- Limits the opening stroke of a spring-closed valve to 25 mm and gives the closing spring its moving seat.
- Datum: the floor of a 60 mm round pocket in the moving disc, on which it stands.
- A 17.97 mm stem rises from the floor on the same axis. Round its foot runs a weld bead, 4 mm high and 26 mm across.
- The spring is 57 mm outside and 43 mm inside. Its fixed end lies at 119 mm when the valve is shut, and it must then be 117 mm long. It needs centring at the moving end.
- The fixed stop is a flat ring, 21 to 30 mm in diameter, at 97.2 mm when shut.
- Spring force 1,380 to 1,960 N; up to 3,100 N at the stop. Dry air, 5 to 60 °C.
- 2,000 a year, and nothing else holds the part down.

Stroke and spring length fix two heights: 97.2 − 25 = 72.2 mm for the stop face, and 119 − 117 = 2 mm for the spring's seat. A tube with a flanged foot, turned from 6061-T6 bar, gives both in one piece.

- The foot is 56 mm across, inside the 60 mm pocket. The spring presses on it and so holds the sleeve down without a fastener.
- A 42 mm shoulder, up to 9 mm high, centres the 43 mm coil.
- The tube is 27 mm outside with an 18.5 mm bore, clear of the stem. After its chamfer it meets the stop between 21 and 26 mm, on 185 mm²; 3,100 N gives 17 MPa.
- The foot is hollowed to 28 mm across and 5 mm high, so that it stands on the floor and not on the weld bead.
- A 2 mm fillet joins tube and shoulder.

CAD program (build123d, mm):

```python
"""Stop sleeve."""

from build123d import *

EDGE = 0.5  # usual chamfer
STROKE = 25
NECK_ROOT = 2
BODY_L = 148
SEAT_Z = 16
POCKET_Z = 8
SEAM = 0.2
BONNET_Z = BODY_L + SEAM
BOSS_ROOT = 42
BOSS_L = 27
SLEEVE_Z = SEAT_Z + POCKET_Z
SLEEVE_D, SLEEVE_BORE, SLEEVE_L = 27, 18.5, BONNET_Z - BOSS_L - STROKE - SLEEVE_Z
FOOT_D, FOOT_T, FOOT_PILOT, BEAD_D, BEAD_H = 56, 2, 9, 28, 5  # the foot is hollow over the stem's weld


def half_section(*corners):
    """What a turned piece is revolved from: corners are (diameter, z)."""
    with BuildSketch(Plane.XZ) as section:
        with BuildLine():
            Polyline([(d / 2, z) for d, z in corners], close=True)
        make_face()
    return section.sketch


def rims(builder, *places):
    """The circular edges at (diameter, z)."""
    return [e for e in builder.edges().filter_by(GeomType.CIRCLE)
            if any(abs(2 * e.radius - d) + (e.arc_center - Vector(0, 0, z)).length < 1e-3 for d, z in places)]


with BuildPart() as sleeve:
    revolve(half_section((BEAD_D, 0), (FOOT_D, 0), (FOOT_D, FOOT_T), (BOSS_ROOT, FOOT_T), (BOSS_ROOT, FOOT_PILOT), (SLEEVE_D, FOOT_PILOT),
                         (SLEEVE_D, SLEEVE_L), (SLEEVE_BORE, SLEEVE_L), (SLEEVE_BORE, BEAD_H), (BEAD_D, BEAD_H)), Axis.Z)
    chamfer(rims(sleeve, (SLEEVE_D, SLEEVE_L), (BOSS_ROOT, FOOT_PILOT)), EDGE)
    fillet(rims(sleeve, (SLEEVE_D, FOOT_PILOT)), NECK_ROOT)

result = sleeve.part
```
